- The last mechanical stop for the turning base of a robot arm. It is hit only if the control fails.
- Datum: the mouth of a reamed socket in the aluminium base, 16 mm across and 30 mm deep, upright, 123 mm from the turning axis.
- A lug on the turret comes from either side. Its lower edge passes 17 mm above the socket's mouth.
- A soft sleeve, 15.5 mm bore, 22 mm outside, 25 mm long, is pushed on above the socket.
- Up to 29 mm above the socket's mouth, all but the lug stays about 14 mm or more from the socket's centre line. Above that, covers sweep over it.
- Crash energy 190 J, to be taken within about 8° of turn. The lug bears 35 kN and must survive.
- After a crash the part is driven out through a 10 mm hole under the socket and replaced.
- Splashes, workshop air. 1,000 a year, plus spares.

A stiff stop would pass the blow to the castings. This one is meant to bend, so it is mild steel S235, which yields early and stretches far before it breaks.

At 16 mm the full plastic moment is 16³ / 6 × 330 MPa (my estimate for the strained steel) = 225 N m. Over the 17 mm lever that is 13 kN, well under the lug's 35. Taking 190 J needs 190 / 225 = 0.84 rad, or 48° of bend. The lug then travels about 190 J / 13 kN = 15 mm, which is 7° of turn.

The pin is one plain diameter, 16.03 mm, for a 0.03 mm press in the socket. It goes 30 mm deep and stands 25 mm high, so the lug overlaps it by 8 mm and the sleeve ends flush. Both ends have 1 mm chamfers to start the press. It is turned from bar and painted against rust, but only on the 25 mm that stand out. The 30 mm in the socket are masked and stay bare: a coat of 0.05 mm a side would add 0.1 mm to the 0.03 mm press.

CAD program (CadQuery, mm):

```python
"""J1 stop."""

import cadquery as cq

J1_STOP_HIGH = 25
J1_PIN_D = 16
J1_PIN_DEEP = 30
J1_PIN_TIGHT = 0.03

result = (
    cq.Workplane("XY")
    .workplane(offset=-J1_PIN_DEEP)
    .circle((J1_PIN_D + J1_PIN_TIGHT) / 2)
    .extrude(J1_PIN_DEEP + J1_STOP_HIGH)
    .edges("%CIRCLE")
    .chamfer(1)
)
```
